Front cover of an oval pneumatic cylinder, 1,200 a year. Datum: its joint with the barrel at x = 0, on the rod's axis; forward is -x, and places are (y, z).
- Barrel: 25 × 65 mm outside, bore 20 × 44.5 mm with round ends, O-ring of 1.5 mm cord.
- Nose at x = -33: recess 22 mm wide and 2.8 deep, then a 15 mm bore; M5 screws at (-6, 18) and (6, -18); 4 mm dowel at (-6, -18).
- M5 tie screws from the front at (-7.5, 26.5) and (7.5, -26.5), with heads 5 mm tall that the nose covers.
- 12 mm rod with bought bush 12 × 14 × 20, seal 12 × 16 × 3.2, washer 1.5 thick and wiper 12 × 18 × 3.5.
- The piston stops at x = +6 on two 10 × 3 mm pads, with up to 643 N.
- R 1/8 fitting on top, feeding the cylinder at 0.8 MPa.
- A spare tapping over the upper tie screw takes a 3 mm ball.

Nearly every face carries a fit or a thread, so I mill the cover from 6061 flat bar and anodise it.

A 5 mm oval spigot with the O-ring's groove centres it in the barrel. A 22 mm pilot, 2.5 mm long, does the same in the nose. Washer and wiper share an 18 mm bore, and the rod seal sits behind them in a 16 mm one. Both are open to the front, so nothing is folded into a closed groove, and the nose's smaller bore keeps the stack in.

The pads lie in pockets 2 mm deep and stand 1 mm proud. At 643 N on 157 mm² they see 4.1 MPa.

The port sits 4.5 mm off centre. On the centre line its 9.7 mm thread would cut into the upper tie screw's hole. Corner notches 5.5 mm deep sink the tie screws' heads below the joint.

The model, in CadQuery:

```python
"""Rod cover."""

import math
import cadquery as cq


class Size:
    """A hole: how it is finished (drill, ream or tap; flat or bore with a flat floor), and the chamfer at its mouth."""

    def __init__(self, how, d, depth, chamfer=0.0, pitch=0.0, onward=0.0):
        self.how = how
        self.d = d
        self.depth = depth
        self.chamfer = chamfer
        self.pitch = pitch
        self.onward = onward

    @property
    def core(self):
        """Diameter and depth of what is drilled before the tap or the reamer; it may go onward as an air way."""
        if self.how == "tap":
            return round(self.d - self.pitch, 1), max(self.depth + 1.5 * self.pitch + 0.1, self.onward)
        if self.how == "ream":
            return round(self.d - 0.2, 1), max(self.depth + 0.6, self.onward)
        return self.d, self.depth


def point_length(d):
    return d / 2 / math.tan(math.radians(DRILL_POINT / 2))


def ball_seat(d, onward=0.0):
    """The reamed mouth of a drilling that a pressed steel ball closes."""
    return Size("ream", d - BALL_GRIP, d - 0.5, 0.2, onward=onward)


TOP = (0, 0, 1)
FRONT = (-1, 0, 0)
REAR = (1, 0, 0)
DRILL_POINT = 140
THICK, WIDTH = 25, 65
COVER_L = 33
EDGE = 0.4
RUN = 0.04  # play of pilots and ground shafts, on the diameter
GRIP = 0.03  # by which a pressed dowel's hole is reamed under size
BORE_T = 20
BORE_W = 44.5
SPIGOT_L, SPIGOT_PLAY = 5, 0.05
GLAND_W = 2
GLAND_DEPTH = 1.2
BUMPER_D = 10
BUMPERS = [(-2.5, 13.5), (2.5, -13.5)]
BUMPER_POCKET = Size("flat", BUMPER_D + 0.2, 2, 0.3)
PORT = Size("tap", 9.728, 7.5, 0.3, 0.907)
PORT_B = (-16, 4.5, WIDTH / 2)
TIE_Y, TIE_Z = 7.5, 26.5
TIES = [(-TIE_Y, TIE_Z), (TIE_Y, -TIE_Z)]
M5_CLEAR = 5.5
SMALL_BALL = 3
BALL_GRIP = 0.1
SPARE_TAPPING = ball_seat(SMALL_BALL, 4)
COVER_TAPPING_AT = (-4.5, -TIE_Y, WIDTH / 2)
COVER_CHAMFER = 1.5
NOTCH_L, NOTCH_Y, NOTCH_Z, NOTCH_R = 5.5, 1.5, 22, 3.5
COVER_PILOT_D, COVER_PILOT_L = 22, 2.5
ROD_BUSH = Size("bore", 14, 20, 0.4)  # for an ISO 2795 bush, whose bore is sized last, to 12 H7
ROD_WAY_D = 12.5
WIPER_L = 3.5
WASHER_T = 1.5
WIPER_SEAT, ROD_SEAL_SEAT = Size("bore", 18, WIPER_L + WASHER_T, 0.3), Size("bore", 16, 4, 0.3)  # one behind the other, open to the front
B_LINE_Z = 16.5
B_DROP, B_LINE = Size("drill", 4, WIDTH / 2 - B_LINE_Z), Size("drill", 3, 21.5)
NOSE_SCREWS = [(-6, 18), (6, -18)]
NOSE_THREAD = Size("tap", 5, 10.3, 0.3, 0.8)
DOWEL_D = 4
CLOCK_AT = (-6, -18)
CLOCK_SEAT = Size("ream", DOWEL_D - GRIP, 6, 0.3)


def across(x, spots):
    """(y, z) spots in the plane at x."""
    return [(x, y, z) for y, z in spots]


def drilled(size, way, *points):
    """What holes of this size take away, at these points on a face that looks this way."""
    r, (core_d, core_depth) = size.d / 2, size.core
    tip = 0 if size.how in ("flat", "bore") else point_length(core_d)
    corners = [(0, 0), (r + size.chamfer, 0), (r, size.chamfer), (r, size.depth), (core_d / 2, size.depth), (core_d / 2, core_depth), (0, core_depth + tip)]
    section = [(x, -z) for x, z in dict.fromkeys(corners)]
    tool = cq.Workplane("XZ").polyline(section).close().revolve(360, (0, 0, 0), (0, 1, 0)).val()
    return cq.Workplane().newObject([tool.moved(cq.Location(cq.Plane(origin=p, normal=way))) for p in points])


def oval_prism(x0, x1, inset):
    """A length of the bore's outline, drawn in by inset."""
    return (
        cq.Workplane("YZ", origin=(x0, 0, 0))
        .slot2D(BORE_W - 2 * inset, BORE_T - 2 * inset, 90)
        .extrude(x1 - x0)
    )


def oval_groove(x, width, depth):
    """What a groove round an oval takes away; its depth counts from the bore."""
    return oval_prism(x - width / 2, x + width / 2, 0).cut(oval_prism(x - width / 2, x + width / 2, depth))


def oval_spigot():
    """A cover's spigot along +x, with its O-ring groove."""
    return (
        oval_prism(0, SPIGOT_L, SPIGOT_PLAY)
        .faces(">X").edges().chamfer(EDGE)
        .cut(oval_groove(SPIGOT_L / 2, GLAND_W, GLAND_DEPTH))
    )


notches = (
    cq.Workplane("YZ", origin=(-COVER_L, 0, 0))
    .pushPoints([(-side * (NOTCH_Y + THICK / 2), side * (NOTCH_Z + THICK / 2)) for side in (1, -1)])
    .rect(THICK, THICK)
    .extrude(NOTCH_L)
    .edges("|X").fillet(NOTCH_R)
)

face = -COVER_L - COVER_PILOT_L
pilot = (
    cq.Workplane("YZ", origin=(face, 0, 0))
    .circle((COVER_PILOT_D - RUN) / 2)
    .extrude(COVER_PILOT_L)
    .faces("<X").edges().chamfer(EDGE)
)

cover = (
    cq.Workplane("XY", origin=(-COVER_L, 0, 0))
    .box(COVER_L, THICK, WIDTH, centered=(False, True, True))
    .edges("|X").chamfer(COVER_CHAMFER)
    .cut(notches)
    .union(oval_spigot())
    .union(pilot)
)

rear = cq.Workplane("YZ", origin=(SPIGOT_L, 0, 0))
cover = (
    cover
    .cut(drilled(BUMPER_POCKET, REAR, *across(SPIGOT_L, BUMPERS)))
    .copyWorkplane(rear).pushPoints([(0, 0)]).hole(ROD_WAY_D)
    .cut(drilled(ROD_BUSH, REAR, (SPIGOT_L, 0, 0)))
    .cut(drilled(WIPER_SEAT, FRONT, (face, 0, 0)))
    .cut(drilled(ROD_SEAL_SEAT, FRONT, (face + WIPER_SEAT.depth, 0, 0)))
    .copyWorkplane(rear).pushPoints(TIES).hole(M5_CLEAR)
    .cut(drilled(NOSE_THREAD, FRONT, *across(-COVER_L, NOSE_SCREWS)))
    .cut(drilled(CLOCK_SEAT, FRONT, (-COVER_L, *CLOCK_AT)))
)

# Port B opens into the cylinder
cover = (
    cover
    .cut(drilled(PORT, TOP, PORT_B))
    .cut(drilled(B_DROP, TOP, PORT_B))
    .cut(drilled(B_LINE, REAR, (SPIGOT_L, PORT_B[1], B_LINE_Z)))
    .cut(drilled(SPARE_TAPPING, TOP, COVER_TAPPING_AT))
)

result = cover
```
